Between a micrometer and a 1 mL syringe we need a slider that passes on the micrometer's push, up to 20 N over 25 mm, without tilting the plunger.

All places are from the plunger's axis. Two 5 mm guide rods stand 13 either side. Each takes two dry plastic bushes, 5 x 7 x 8. Return springs, 5.8 bore and 7 outside, sit round the rods and push up from below. The micrometer's flat spindle, Ø6.5, turns as it presses down on the axis. The plunger's thumb rest, Ø9 x 1.2, must be held against the slider so that it also follows upward. A bent hook does that: its prongs grip under the rest, and its flat leg stands 9 toward the camera, with an M3 finger screw 13 above the prongs. A fixed wall lies 11 behind the axis.

It works over open wafers, so no oil.

Tilt is the risk, so each rod gets its two bushes as far apart as a compact block allows. In a 20 mm high body they fill an 18 mm seat from end to end, with 2 mm between them. The seat ends 2 mm above the underside, where the return spring bears round a 5.4 mm hole.

The spindle turns while it pushes. A 5 mm steel ball, pressed into the top on the axis and 1 mm proud, gives it a point to turn on.

Below, a Ø8 boss 3.8 mm long meets the thumb rest. That puts the prongs 5 mm under the body and the hook's M3 thread 8 mm up its front face.

The body is 40 mm wide and 17.5 mm deep, and clears the rear wall by 2.5 mm. It is milled from aluminium 6061-T6. Ball and bush seats are reamed in one set-up, so the push stays midway between the rods.

CAD program (OpenSCAD, mm):

```openscad
// Plunger carriage.

$fn = 96;

LEAD_IN = 0.3;
PRESS = 0.02;
HEAD_W = 40;
NOSE_X = -9;
HEAD_CHAMFER = 0.8;
DOSE_ROD_Y = 13;
// dry bushes; the springs bear on the floor under them
DOSE_BUSH_D = 7;
DOSE_BUSH_FLOOR = 2;
DOSE_ROD_HOLE_D = 5.4;
PUSHER_H = 20;
PUSHER_BACK = 8.5;
// under the micrometer's spindle
BALL_D = 5;
BALL_PROUD = 1;
RETAINER_SCREW_Z = 13;
RETAINER_TAP = 8;
BUTTON_T = 1.2;
// under the plunger carriage; the retainer holds the thumb rest against it
ANVIL_D = 8;
ANVIL_H = 3.8;
HOOK_DROP = ANVIL_H + BUTTON_T;
M3_PITCH = 0.5;
REAM_STOCK = 0.2;
REAM_RUN_OUT = 0.6;
BOTH = [-1, 1];
eps = 0.01;

// The hole tools go down from the origin.
module drill(d, depth) {
    translate([0, 0, -depth])
        cylinder(d = d, h = depth + eps);
}

// Blind threads; the core hole goes two pitches deeper.
module tap(m, pitch, depth) {
    drill(m, depth);
    drill(m - pitch, depth + 2 * pitch);
}

module lead_in(d) {
    translate([0, 0, -2 * LEAD_IN])
        cylinder(r1 = d / 2 - LEAD_IN, r2 = d / 2 + LEAD_IN + eps, h = 2 * LEAD_IN + eps);
}

// H7 holes with a lead-in.
module seat(d, depth) {
    drill(d, depth);
    lead_in(d);
}

// Blind seats; the pilot goes a little deeper.
module ream(d, depth) {
    seat(d, depth);
    drill(d - REAM_STOCK, depth + REAM_RUN_OUT);
}

module head_profile() {
    length = PUSHER_BACK - NOSE_X;
    translate([(NOSE_X + PUSHER_BACK) / 2, 0])
        hull() {
            square([length - 2 * HEAD_CHAMFER, HEAD_W], center = true);
            square([length, HEAD_W - 2 * HEAD_CHAMFER], center = true);
        }
}

module pusher() {
    difference() {
        union() {
            linear_extrude(PUSHER_H)
                head_profile();
            translate([0, 0, -ANVIL_H])
                cylinder(d = ANVIL_D, h = ANVIL_H + eps);
        }

        for (j = BOTH)
            translate([0, j * DOSE_ROD_Y, 0]) {
                translate([0, 0, PUSHER_H])
                    ream(DOSE_BUSH_D, PUSHER_H - DOSE_BUSH_FLOOR);
                translate([0, 0, -eps])
                    cylinder(d = DOSE_ROD_HOLE_D, h = PUSHER_H + 2 * eps);
            }

        translate([0, 0, PUSHER_H])
            ream(BALL_D - PRESS, BALL_D - BALL_PROUD - REAM_RUN_OUT);

        translate([NOSE_X, 0, RETAINER_SCREW_Z - HOOK_DROP])
            rotate([0, -90, 0])
                tap(3, M3_PITCH, RETAINER_TAP);
    }
}

pusher();
```
